On a 12 mm crankshaft, this part keeps a crank arm at its distance from a ball bearing. It also has to let a position magnet work. Distances run along the shaft from the bearing's outer face.

- Bearing's inner ring at 0, about 17 mm across; the arm's boss, 22 mm across, at 46.5 mm.
- An M6 screw in the shaft's end clamps the stack with about 6 kN.
- A magnet, 5 mm across, sits in the shaft at 20.5 mm, its face 7.4 mm from the axis. It is put in after this part is on the shaft.
- A switch outside must sense that magnet once a turn.
- The part turns with the shaft inside a fixed slot of 8.5 mm radius.
- The hub of the crank's disc, which turns with it, goes over the part from 32.5 mm outward; its bore is 15.6 mm at the tip and widens from there.
- One per machine, 1,500 machines a year.

The magnet rules out steel, which would draw its field aside. Aluminium 6061-T6 lets the switch see it and is strong enough for the clamp.

The piece is a plain tube, drilled and parted from 15 mm bar and faced to 46.5 mm, the length that sets the arm's place. An outside of 15 mm leaves 1 mm to the slot and 0.3 mm to the hub all round, and it bears only on the bearing's inner ring. The 12.2 mm bore slides over the shaft.

A 6 mm window through one wall, 20.5 mm from the end, takes the 5 mm magnet with half a millimetre round it. The middle of the magnet's flat face then lies 0.1 mm below the tube's surface. Its rim stands up to 0.3 mm proud of the round, 7.8 mm from the axis, which still leaves 0.7 mm to the slot's radius. The wall is 1.4 mm thick. At the window about 51 mm² of section remains, so 6 kN gives some 117 MPa, well under the alloy's yield of about 275 MPa.

The part in OpenSCAD (millimetres):

```openscad
// Index spacer.

$fn = 96;

LIGHT_R = 61.5;  // from the shaft's middle to the magnet; the bearing's outer face is BLOCK_L / 2 from there
SHAFT_D = 12;
MITRE_FRONT = 13.5;
BLOCK_L = 82;
SPACER_D = 15;
SPACER_L = BLOCK_L / 2 - 8 + MITRE_FRONT;
INDEX_D = 5;
eps = 0.01;

module spacer() {
    difference() {
        cylinder(d = SPACER_D, h = SPACER_L);
        translate([0, 0, -eps])
            cylinder(d = SHAFT_D + 0.2, h = SPACER_L + 2 * eps);
        translate([0, 0, LIGHT_R - BLOCK_L / 2])
            rotate([0, 90, 0])
                cylinder(d = INDEX_D + 1, h = SPACER_D);
    }
}

spacer();
```
